Design the driven arm of a fast picking robot. It turns on a reducer's flange and carries a crosswise pin for two rods at its far end.

- Shoulder axis to pin axis: 290 mm.
- Reducer flange: 50 mm across, 16 mm pilot 4 mm high. On a 40 mm circle, eight equal places: seven M5 threads, 12 mm deep, and one 5 mm dowel hole.
- Pin: 8 mm shank, shouldered, clamped through 12 mm of arm.
- Torque at the shoulder: 100 N m peak. The rods also push the pin sideways, with up to 110 N in work, 200 N when the brakes close and 490 N if the tool jams at the drives' peak.
- Between 40 and 135 mm from the axis the arm swings up into a slot 10 mm wide. At 30 degrees up it must stay below a rubber face that runs from 60 mm out and 66.5 mm up to 78 mm out and 75.5 mm up.
- Low inertia matters: the arm reverses several times a second.
- 300 a year.

Inertia counts most at the tip, so the arm tapers from 66 mm deep at the hub to 24 mm at the pin. It is 8 mm thick to run in the 10 mm slot, with 12 mm bosses at both ends. Three windows take out about 106 g.

The peak torque puts 100/0.29 = 345 N on the pin. Beside the last window, where two chords 8 mm deep remain, that makes 18 MPa in overall bending, and frame bending adds some 46. Sideways, the first window is worse: 110 × 234 mm over a modulus of 235 mm³ gives 110 MPa, and braking 200. 7075 yields at about 500. A jam at 490 N makes 488 sideways, and the 345 N of the peak torque add some 24 in overall bending and 29 in frame bending at the same window. That is about 540, past the yield. The load in work swings from side to side, so fatigue counts there. Its torque is 110/490 of the peak and adds 53 × 110/490 = 12 MPa, so the 110 becomes 122. A polished bar of 7075 bears about 160 MPa for 5 × 10⁸ reversals, but milling and anodising can take a third of that, and the 107 left is too little. The arm also bows sideways by about 0.8 mm for each 10 N, which is the price of the thin section.

So the arm as drawn fails both in a jam and in long work, and the first window has to be left out. The second is then the worst place: 145 mm over 225 mm³ gives 71 MPa in work and 316 in a jam, and with the torque 83 and about 370. This puts back 53 g, but near the hub, where it adds little inertia.

Seven M5 screws at 6 kN each hold 7 × 6,000 × 0.15 × 0.02 = 126 N m by friction, and a pressed dowel sets the angle. I mill the outline, windows and fits in one set-up, so that both bores stay parallel.

The model, in CadQuery:

```python
"""Upper arm."""

import math
import cadquery as cq


def polar(radius, degrees):
    return (radius * math.cos(math.radians(degrees)), radius * math.sin(math.radians(degrees)))


def ring(diameter, count, first=0):
    return [polar(diameter / 2, first + 360 * k / count) for k in range(count)]


ARM_L = 290
LEAD = 0.5  # lead-in chamfer of seats and spigots
DOWEL_FIT = 0.03
CLEAR = {2.5: 2.9, 3: 3.4, 4: 4.5, 5: 5.5, 6: 6.6, 8: 9}
COUNTERBORE = {4: 7.5, 5: 9.5}
ARM_T, BOSS_T = 8, 12
HUB_D, TIP_D, TIP_BOSS_D = 66, 24, 18
HUB_BORE, HUB_PCD, HUB_DOWEL, HUB_SINK = 16, 40, 5, 5.5
HUB_SCREWS = ring(HUB_PCD, 8, 90)[1:]
HUB_DOWELS = ring(HUB_PCD, 8, 90)[:1]
WINDOWS = ((43, 18, 13, 124, 13), (133, 12, 12, 206, 9.5), (211, 9, 9, 273, 6))  # start, half height and corner there; end, half height there
ARM_TAPER = math.degrees(math.asin((HUB_D - TIP_D) / 2 / ARM_L))
PIN_SHANK = 8


def arm_outline():
    near, far = polar(HUB_D / 2, 90 - ARM_TAPER), polar(TIP_D / 2, 90 - ARM_TAPER)
    return (
        cq.Workplane("XY")
        .moveTo(*near)
        .lineTo(ARM_L + far[0], far[1])
        .threePointArc((ARM_L + TIP_D / 2, 0), (ARM_L + far[0], -far[1]))
        .lineTo(near[0], -near[1])
        .threePointArc((-HUB_D / 2, 0), near)
        .close()
    )


def window_outline(start, high, corner, end, low):
    """A tapering slot: round at its outer end, with two round corners at its inner one."""
    near, far = cq.Vector(start + corner, high - corner), cq.Vector(end - low, 0)
    tilt = math.degrees(math.acos((corner - low) / (far - near).Length) + math.atan2(-near.y, far.x - near.x))
    a, b = near + cq.Vector(*polar(corner, tilt)), far + cq.Vector(*polar(low, tilt))
    mid = near + cq.Vector(*polar(corner, (180 + tilt) / 2))
    return (
        cq.Workplane("XY")
        .moveTo(start, near.y)
        .threePointArc((mid.x, mid.y), (a.x, a.y))
        .lineTo(b.x, b.y)
        .threePointArc((end, 0), (b.x, -b.y))
        .lineTo(a.x, -a.y)
        .threePointArc((mid.x, -mid.y), (start, -near.y))
        .close()
    )


face = BOSS_T / 2
top = cq.Workplane("XY", origin=(0, 0, face))
# seen from below, y runs the other way
bottom = cq.Workplane(cq.Plane(origin=(0, 0, -face), xDir=(1, 0, 0), normal=(0, 0, -1)))

arm = (
    arm_outline()
    .extrude(ARM_T / 2, both=True)
    .union(cq.Workplane("XY").circle(HUB_D / 2).extrude(face, both=True))
    .union(cq.Workplane("XY").center(ARM_L, 0).circle(TIP_BOSS_D / 2).extrude(face, both=True))
)
for window in WINDOWS:
    arm = arm.cut(window_outline(*window).extrude(ARM_T, both=True))

# holes that take a fit have a 90 degree lead-in at their mouths
dowel_hole = HUB_DOWEL - DOWEL_FIT
arm = (
    arm.copyWorkplane(top)
    .pushPoints([(0, 0)])
    .cskHole(HUB_BORE, HUB_BORE + 2 * LEAD, 90)
    .pushPoints(HUB_DOWELS)
    .cskHole(dowel_hole, dowel_hole + 2 * LEAD, 90)
    .copyWorkplane(bottom)
    .pushPoints([(ARM_L, 0)])
    .cskHole(PIN_SHANK, PIN_SHANK + 2 * LEAD, 90)
    .pushPoints([(x, -y) for x, y in HUB_SCREWS])
    .cboreHole(CLEAR[5], COUNTERBORE[5], HUB_SINK)
)

result = arm
```
